Two 6805 bearings carry the turning bell of a drone motor on a fixed 25 mm core. Something has to keep their inner rings apart.

- The bell is cast aluminium. Its shoulders hold the outer rings 28 mm apart, face to face, and the inner rings must match.
- The inner rings' faces reach from 25 to 28.8 mm in diameter. The outer rings turn just beyond and must not be touched.
- It slides onto the core by hand.
- Axial load: up to 240 N from the rotor.
- The motor warms by some 60 K in flight, and the bearings should keep their setting.
- Eight per drone, so 240,000 a year at the lowest cost.

Length, squareness and the outer edges of the ends are all that matter here. The part is a piece of stock 6061 tube, 28.575 mm outside with a 1.6 mm wall. It goes over the core with about 0.4 mm to spare and, when centred, stays inside the inner rings' 28.8 mm. But nothing centres it: pushed to one side, a plain tube reaches 14.29 + 0.19 = 14.48 mm from the axis, 0.08 mm past the inner rings' edge, and can rub on the outer rings. So both ends have a 0.3 mm chamfer outside, which keeps their faces within 14.18 mm.

It is sawn, then both ends are ground to 28 mm and chamfered outside. A saw cut alone would tilt the rings. Turning it from bar would waste most of the metal for the same two faces.

Aluminium grows nearly as the bell does. A steel spacer would fall behind by about 28 × 10 × 10⁻⁶ × 60 = 0.017 mm when warm and shift the bearings' play. Strength is no question: 240 N on 136 mm² is under 2 MPa, and on the 109 mm² of a chamfered end 2.2 MPa.

CAD program (CadQuery, mm):

```python
"""Bearing spacer."""

import cadquery as cq

BEARING_W = 7
BEARING_Z = (70, 105)
SPACER_D, SPACER_WALL = 28.575, 1.6
SPACER_CHAMFER = 0.3  # keeps the ends off the outer rings when the tube lies to one side

SPACER_Z = (BEARING_Z[0] + BEARING_W, BEARING_Z[1])

result = (
    cq.Workplane("XY", origin=(0, 0, SPACER_Z[0]))
    .circle(SPACER_D / 2)
    .extrude(SPACER_Z[1] - SPACER_Z[0])
    .faces("<Z or >Z")
    .edges()
    .chamfer(SPACER_CHAMFER)  # outer edges of both ends
    .cut(
        cq.Workplane("XY", origin=(0, 0, SPACER_Z[0]))
        .circle(SPACER_D / 2 - SPACER_WALL)
        .extrude(SPACER_Z[1] - SPACER_Z[0])
    )
)
```
